Behind the wire feeder on a welding robot's arm, the welding lead, a control cable and a gas hose hang in spare loops. They need a place to be tied to, below and behind the feeder's plate.

- The plate ends in a steel tongue 70 mm wide. Its underside has four M4 threads, 18 and 50 mm in front of its rear edge and 42 mm apart across.
- The bundle passes about 60 mm under the tongue. Cable ties must go round it and the part together.
- Lead, cable and hose pull with up to 100 N when the arm moves quickly.
- No edge may cut into lead, cable, hose or ties.
- Spatter and dust; the part is in plain view.
- 1,500 a year, at little cost.

One strip of 3.04 mm mild steel does this without a weld. It is laser cut 70 mm wide, as wide as the tongue, rolled into a hook, tumbled to take off the edges, and painted.

The upper flat lies under the tongue on four M4 screws and runs 12 mm past its rear edge. There the strip turns down and back through a half circle of 26 mm inside radius, and ends in a 22 mm lower flat. Its underside lies 58 mm below the tongue, where the bundle passes. The hook stays open in front, so ties can be threaded round the lower flat.

With plain sides, only friction would keep the ties from sliding off that flat's open end when the bundle pulls forward with 100 N. So each side of the flat has a notch for the tie, 8 mm wide and 3 mm deep, with its middle 11 mm from the end; the laser cuts both with the outline.

With 100 N at the very end of that flat, pulling in the worst direction, the lever to the curve is 63 mm. The strip's modulus there is 108 mm³, so it sees about 58 MPa, far below yield. Between the notches the flat is still 64 mm wide, and with a lever of 15 mm it sees only about 15 MPa.

The model, in build123d:

```python
"""Cable hook. x points forward and z up, from the top of the feeder's plate: the tongue's rear edge is at x = -296, its underside at z = -4.76."""

import math
from functools import cache
from build123d import *

CLEARANCE = {3: 3.4, 4: 4.5, 5: 5.5, 6: 6.6, 8: 9, 10: 11, 12: 13.5, 16: 18}
COUNTERBORE = {3: 6.2, 4: 8.2, 5: 9.5, 6: 10.8, 8: 14.5, 10: 18.5, 12: 20.5}
WASHER = {6: (6.4, 12, 1.6), 10: (10.5, 20, 2), 12: (13, 24, 2.5), 16: (17, 30, 3)}  # ISO 7089
GAUGE_11 = 3.04
PLATE_5 = 4.76
SHELF_T = PLATE_5
TONGUE_X = -296
HOOK_Y = (-60, 10)
HOOK_R = 26
HOOK_SCREW_XS = (-246, -278)
HOOK_NOTCH = (8, 3)  # width and depth


def polar(r, angle):
    return r * math.cos(math.radians(angle)), r * math.sin(math.radians(angle))


def seat(point, out, across=None):
    """A place whose z points out of the work."""
    return Location(Plane(point, across or ((0, 1, 0) if abs(out[0]) == 1 else (1, 0, 0)), out))


def on_z(z, points, way=1):
    return [seat((u, v, z), (0, 0, way)) for u, v in points]


def side(y):
    """The plane at y, with x and z as its axes; it looks toward -y."""
    return Plane.XZ.offset(-y)


def outline(points):
    """A face from corners (u, v) or (u, v, radius)."""
    spots, runs = [Vector(p[0], p[1]) for p in points], []
    for k, p in enumerate(spots):
        r = points[k][2] if len(points[k]) > 2 else 0
        a, b = (spots[k - 1] - p).normalized(), (spots[(k + 1) % len(spots)] - p).normalized()
        half = math.radians(a.get_angle(b)) / 2
        runs.append((p + a * r / math.tan(half), p + (a + b).normalized() * (r / math.sin(half) - r), p + b * r / math.tan(half)) if r else (p,))
    edges = []
    for run, following in zip(runs, runs[1:] + runs[:1]):
        edges += [Edge.make_three_point_arc(*run)] if len(run) == 3 else []
        edges += [Edge.make_line(run[-1], following[0])] if (run[-1] - following[0]).length > 1e-5 else []
    face = Face(Wire(edges))
    return face if face.normal_at().Z > 0 else -face


def oblong(u0, u1, v0, v1, r=0):
    return outline([(u0, v0, r), (u1, v0, r), (u1, v1, r), (u0, v1, r)])


def arc_band(r0, r1, start, end):
    arcs = [Edge.make_three_point_arc(*(polar(r, a) for a in (start, (start + end) / 2, end))) for r in (r0, r1)]
    face = Face(Wire([*arcs, *(Edge.make_line(polar(r0, a), polar(r1, a)) for a in (start, end))]))
    return face if face.normal_at().Z > 0 else -face


def turned(points):
    """The half section of a round piece from (diameter, z), or (diameter, z, chamfer); a negative chamfer is a radius."""
    spots, out = [Vector(p[0] / 2, p[1]) for p in points], []
    for k, p in enumerate(spots):
        size = points[k][2] if len(points[k]) > 2 else 0
        ends = [p + (q - p).normalized() * size for q in (spots[k - 1], spots[(k + 1) % len(spots)])] if size > 0 else [p]
        out += [(q.X, q.Y, max(-size, 0)) for q in ends]
    return Plane.XZ * outline(out)


def lathed(points):
    return Solid.revolve(turned(points), 360, Axis.Z)


def sink(seats, points):
    """Cuts a round hole of that half section (z negative into the work) at each seat."""
    cutter = lathed(points)
    add([s * cutter for s in seats], mode=Mode.SUBTRACT)


def clear(seats, m, depth, sunk=0, washer=False):
    """A screw's clearance hole under each seat, and the counterbore over it."""
    d = WASHER[m][1] + 1 if washer else COUNTERBORE[m]
    sink(seats, [*([(0, sunk), (d, sunk), (d, 0)] if sunk else [(0, 0)]), (CLEARANCE[m], 0), (CLEARANCE[m], -depth), (0, -depth)])


def lifted(seats, by):
    return [s * Pos(0, 0, by) for s in seats]


HOOK_SCREWS = on_z(-SHELF_T, [(x, y) for x in HOOK_SCREW_XS for y in (HOOK_Y[0] + 14, HOOK_Y[1] - 14)], -1)


@cache
def make_cable_hook():
    t, top, centre = GAUGE_11, -SHELF_T, TONGUE_X - 12
    low, r = top - 2 * (HOOK_R + t), HOOK_R + t
    x, (w, deep) = centre + 11, HOOK_NOTCH
    with BuildPart() as part:
        with BuildSketch(side(HOOK_Y[1])):
            add(oblong(centre, HOOK_SCREW_XS[0] + 12, top - t, top))
            add(Pos(centre, top - r) * arc_band(HOOK_R, r, 90, 270))
            add(oblong(centre, centre + 22, low, low + t))
        extrude(amount=HOOK_Y[1] - HOOK_Y[0])
        notches = [Plane.XY.offset(low) * oblong(x - w / 2, x + w / 2, y - deep, y + deep, 1) for y in HOOK_Y]  # they keep the ties on the lower flat
        extrude(notches, t, (0, 0, 1), mode=Mode.SUBTRACT)
        clear(lifted(HOOK_SCREWS, t), 4, t)
    return part.part


result = make_cable_hook()
```
